- Carries the four battery sockets in the top of a drone's hub, and closes the hub against rain there.
- Datum: the plate's centre.
- Sockets at (±26, ±32), each 24 x 48, long side along y. Each has two insulated poles of 14 mm, 14 to either side in y, that reach down through the plate, and two M4 screws from below, 7 to either side in x.
- Six M4 posts below: at (0, ±34), (±37, 0) and (0, ±56).
- The deck panel lies 2 mm above, with an opening of 84 x 122. A foam gasket round that opening seals between the two. Four tabs of the panel, 10 wide, reach into the opening; they are screwed down on 2 mm spacers, through the plate, into the posts at (±37, 0) and (0, ±56), and keep the gasket squeezed.
- An equipment tray with an opening of 106 x 144 must lift off over the plate.
- Plugs are pushed on by hand and drawn home by thumb screws.
- 100 a year.

The plate has to be larger than the panel's opening, to carry the gasket, and smaller than the tray's, to let the tray pass. At 100 x 138 mm it gives the gasket a rim of 8 mm all round and leaves 3 mm to the tray.

A flat sheet with holes is laser cut, here from 5052-H32, which stands rain well; it is anodised as well. With six posts under it, 2 mm is stiff enough for plugs pushed on by hand: each socket has a post close to it on two sides.

The pole holes are 14.5 mm, so that the insulated poles pass with 0.25 mm to spare all round. All screw holes are 4.5 mm for M4. That play lets the sockets and posts find their places before the screws are tightened.

The corners are rounded by 14 mm, inside the tray's opening.

Water can stand on the plate inside the gasket, and there the six post screws pass through 4.5 mm holes. Left dry, these would let it seep into the hub between plate and posts. So each of them is lined with neutral silicone sealant just before its screw goes in, at the tabs before the spacer is laid on, and again whenever the screw has been out.

The part in FreeCAD (millimetres):

```python
"""Socket plate."""

import math
import FreeCAD as App
import Part
from FreeCAD import Vector

ARMS = 8
CLEAR = {3: 3.4, 4: 4.5, 5: 5.5, 6: 6.6, 8: 8.5}  # clearance holes
SHEET_T = 2
SOCKET_AT, POLE_Y, POLE = (26, 32), 14, (14, 16)  # the two poles of a panel socket lie 28 apart
SOCKET_FIXINGS = [(-7, 0), (7, 0)]
PLATE_POST_R = 34
SOCKET_PLATE = (100, 138, 14)
PANEL_OPENING = (84, 122, 8)
PANEL_TAB = 10


def turned(x, y, angle):
    a = math.radians(angle)
    return x * math.cos(a) - y * math.sin(a), x * math.sin(a) + y * math.cos(a)


def around(points, start=0.0, count=ARMS):
    """The points, repeated round the centre."""
    return [turned(x, y, start + 360 * k / count) for k in range(count) for x, y in points]


def quarters(x, y):
    """A point and its mirror images, anticlockwise."""
    return [(x, y), (-x, y), (-x, -y), (x, -y)]


def rods(points, d, length):
    """Cylinders that stand on the XY plane: the cutters for a pattern of holes."""
    return [Part.makeCylinder(d / 2, length, Vector(x, y, 0)) for x, y in points]


def drill(shape, points, d, length):
    return shape.cut(rods(points, d, length))


PLATE_FIXINGS = around([(0, PLATE_POST_R)], count=2)
PANEL_TABS = around([((PANEL_OPENING[0] - PANEL_TAB) / 2, 0), (0, (PANEL_OPENING[1] - PANEL_TAB) / 2)], count=2)
PLATE_POSTS = PLATE_FIXINGS + PANEL_TABS  # these holes are lined with silicone sealant before their screws go in
PACK_SOCKETS = quarters(*SOCKET_AT)
PANEL_FIXINGS = [(x + dx, y + dy) for x, y in PACK_SOCKETS for dx, dy in SOCKET_FIXINGS]
PLUS_PINS, MINUS_PINS = (quarters(SOCKET_AT[0], SOCKET_AT[1] + y) for y in (-POLE_Y, POLE_Y))

width, height, corner_r = SOCKET_PLATE
plate = Part.makeBox(width, height, SHEET_T, Vector(-width / 2, -height / 2, 0))
plate = plate.makeFillet(corner_r, [e for e in plate.Edges if e.BoundBox.ZLength > SHEET_T / 2])
plate = drill(plate, PLUS_PINS + MINUS_PINS, POLE[0] + 0.5, SHEET_T)
plate = drill(plate, PLATE_POSTS + PANEL_FIXINGS, CLEAR[4], SHEET_T)

result = plate
Part.show(result)
```
